- Ends the swing of a robot arm's turning column when control is lost. It may be spoilt, but the castings round it may not.
- Socket in the base: reamed Ø16, 46 mm deep, with a Ø8 vent through its bottom. Datum: its bottom, z=0.
- A lug on the column strikes from either side; its lower edge is at z=86. The column's casting passes over at z=101.
- Must hold 2.2 kN, the motor's peak, without bending.
- Must then absorb a 95 J run-in, with no more than 9 kN on the lug. There is room to lean 28°.
- A dealer pulls it out from above and fits a new one.
- 300 a year, plus spares.

The pin should be the weak link, so it stays soft: S235 bar, turned and blackened, with no hardening. At 16 mm it just holds the motor. 2.2 kN on a 40 mm lever is 88 N·m, or about 220 MPa against a yield of 225 for bar over 16 mm thick.

A run-in then bends it. Taking 95 J within a 20° lean needs an average of 270 N·m, or 6.8 kN at the lug, which is inside the limit but still to be tested. The length is 96 mm: the lug gets 10 mm of pin to strike, and 5 mm stays free under the casting above. The shank is 0.03 mm over size for a press fit, with a 2 mm taper to start it. An M6 thread in the top takes a jack screw, which draws out a bent pin.

The part in FreeCAD (millimetres):

```python
"""J1 stop pin. Its lower end is at z=0, its thread in the top."""

import FreeCAD as App
import Part
from FreeCAD import Vector

LEAD_IN = 0.5

PITCHES = {3: 0.5, 4: 0.7, 5: 0.8, 6: 1, 8: 1.25, 10: 1.5, 12: 1.75}


def tapped_hole(at, d, depth):
    """The tool for a tapped hole, down from its mouth."""
    r, core = d / 2, (d - PITCHES[d]) / 2
    drilled = depth + 1.6 * PITCHES[d]
    tip = 0.36 * core
    thread = Part.makeCylinder(r, depth + 0.6, at - Vector(0, 0, depth))
    drill = Part.makeCylinder(core, drilled, at - Vector(0, 0, drilled))
    point = Part.makeCone(0, core, tip, at - Vector(0, 0, drilled + tip))
    return thread.multiFuse([drill, point]).removeSplitter()


J1_PIN = (16, 96)
J1_PIN_GRIP = 0.03


def rod(profile):
    """A stepped round about Z, from its (r, z) corners."""
    steps = []
    for (r0, z0), (r1, z1) in zip(profile, profile[1:]):
        if r0 == r1:
            steps.append(Part.makeCylinder(r0, z1 - z0, Vector(0, 0, z0)))
        else:
            steps.append(Part.makeCone(r0, r1, z1 - z0, Vector(0, 0, z0)))
    return steps[0].multiFuse(steps[1:]).removeSplitter()


r = (J1_PIN[0] + J1_PIN_GRIP) / 2
J1_PIN_PROFILE = [((J1_PIN[0] - 1) / 2, 0), (r, 2), (r, J1_PIN[1] - LEAD_IN), (r - LEAD_IN, J1_PIN[1])]
J1_PIN_THREAD = (Vector(0, 0, J1_PIN[1]), 6, 8)       # a jack screw draws the pin by it

pin = rod(J1_PIN_PROFILE).cut(tapped_hole(*J1_PIN_THREAD))

result = pin
Part.show(result)
```
